One of ten parallel tubes forming a show spacecraft's body also carries the switch panel and supply socket, and hides their wires. It fills the 600 mm between two end plates, on sprung plugs that suit bores of 85.6 to 86.7 mm, with neighbouring tubes' axes 90.9 mm away; from the front end, and with angles from level on the outer side, the panel's 2.9 mm tapping screws sit at 201 and 349 mm, 19° up, and the socket's at 425 and 486 mm, level, all biting into blocks glued behind the wall. A 5.6 mm cable and two 1.8 mm wires must reach the panel's opening at 235 mm, about 12° down, two more such wires come from the socket at 467 mm, 12 mm below level, and all go on to the body's core, 36° down on the inner side; one is needed a year, for indoor use.

Ordinary 90 mm PVC pipe with a 1.8 mm wall suits the plugs and leaves just under 1 mm to its neighbours. For one piece a year it only needs sawing to 600 mm, drilling and painting.

The wall is too thin to hold a tapping screw, so its four 2.2 mm holes are pilots that line up with the blocks behind.

The wires use the pipe itself as their duct. I drill three 16 mm holes: one behind the panel's opening at 235 mm, one behind the socket at 467 mm, and one at 235 mm on the inner side, toward the core. The panel's cable crosses the pipe at 235 mm, and the socket's wires run along inside it to the same exit. That exit takes the 5.6 mm cable and four wires with room to thread them one by one. All the large holes are the same size, so one cutter does them.

The part in build123d (millimetres):

```python
"""Panel tube. Drawn along z from its front end at z = 0; y points up as fitted, and the outer side faces -x, at 180 degrees."""

import math
from functools import cache
from build123d import *

X, Y, Z = Vector(1, 0, 0), Vector(0, 1, 0), Vector(0, 0, 1)
BASE = (Align.CENTER, Align.CENTER, Align.MIN)


def at(origin, z=Z, x=None):
    """A place: where a piece's origin, z axis and x axis lie."""
    return Plane(Vector(origin), x_dir=x if x is not None else Y if abs(z.X) > 0.9 else X, z_dir=z).location


TAPPING_PILOT = 2.2
BODY_L = 600
TUBES = 10
TUBE_D = 90
TUBE_WALL = 1.8
TUBE_ANGLES = [90 + 360 / TUBES * (k + 0.5) for k in range(TUBES)]  # from the top, down the near side
PANEL_TUBE = 1
PANEL_X = 275
PANEL_TILT = 19
PANEL_DROP = 14
PANEL_FIXING_X = (-74, 74)
PANEL_LOOM = (-40, -9)
PANEL_LOOM_D = 16
SOCKET_X = 467
SOCKET_SCREW_X = (-42, 19)
SOCKET_WIRE_Z = -12


def outline(points, plane=Plane.XY):
    """A sketch through corners (x, y); a third number rounds the corner, or chamfers it if it is negative."""
    corners = [p[:2] for p in points]
    if sum(a[0] * b[1] - b[0] * a[1] for a, b in zip(corners, corners[1:] + corners[:1])) < 0:
        corners.reverse()
    with BuildSketch(plane) as sketch:
        Polygon(*corners, align=None)
        for x, y, size in (p for p in points if len(p) == 3):
            corner = sketch.vertices().sort_by_distance((x, y, 0))[0]
            fillet(corner, size) if size > 0 else chamfer(corner, -size)
    return sketch.sketch


def half_section(*points):
    """The sketch (radius, z) that a round piece is revolved from."""
    return outline(list(points), Plane.XZ)


@cache
def hole_tool(*points):
    with BuildPart() as tool:
        revolve(half_section(*points), Axis.Z)
    return tool.part


def drill(d, depth, point=False):
    """A hole down from each current location, with the drill's point if it is blind."""
    add(hole_tool((0, 0), (d / 2, 0), (d / 2, -depth), (0, -depth - 0.3 * d * point)), mode=Mode.SUBTRACT)


def rod(d, length, wall=0):
    with BuildPart() as stock:
        Cylinder(d / 2, length, align=BASE)
        if wall:
            Cylinder(d / 2 - wall, length, align=BASE, mode=Mode.SUBTRACT)
    return stock.part


@cache
def make_tube():
    return rod(TUBE_D, BODY_L, TUBE_WALL)


def on_tube(z, angle):
    return Rot(0, 0, angle) * at((TUBE_D / 2, 0, z), X)


facing, below = 180 - PANEL_TILT, lambda drop: math.degrees(math.asin(drop / (TUBE_D / 2)))
with BuildPart() as tube:
    add(make_tube())
    with Locations(*[on_tube(PANEL_X + x, facing) for x in PANEL_FIXING_X], *[on_tube(SOCKET_X + x, 180) for x in SOCKET_SCREW_X]):
        drill(TAPPING_PILOT, 4)
    outer = [on_tube(PANEL_X + PANEL_LOOM[0], facing + below(PANEL_DROP - PANEL_LOOM[1])), on_tube(SOCKET_X, 180 + below(-SOCKET_WIRE_Z))]
    with Locations(*outer, on_tube(PANEL_X + PANEL_LOOM[0], TUBE_ANGLES[PANEL_TUBE] + 180)):
        drill(PANEL_LOOM_D, 4)  # ways for the loom

result = tube.part
```
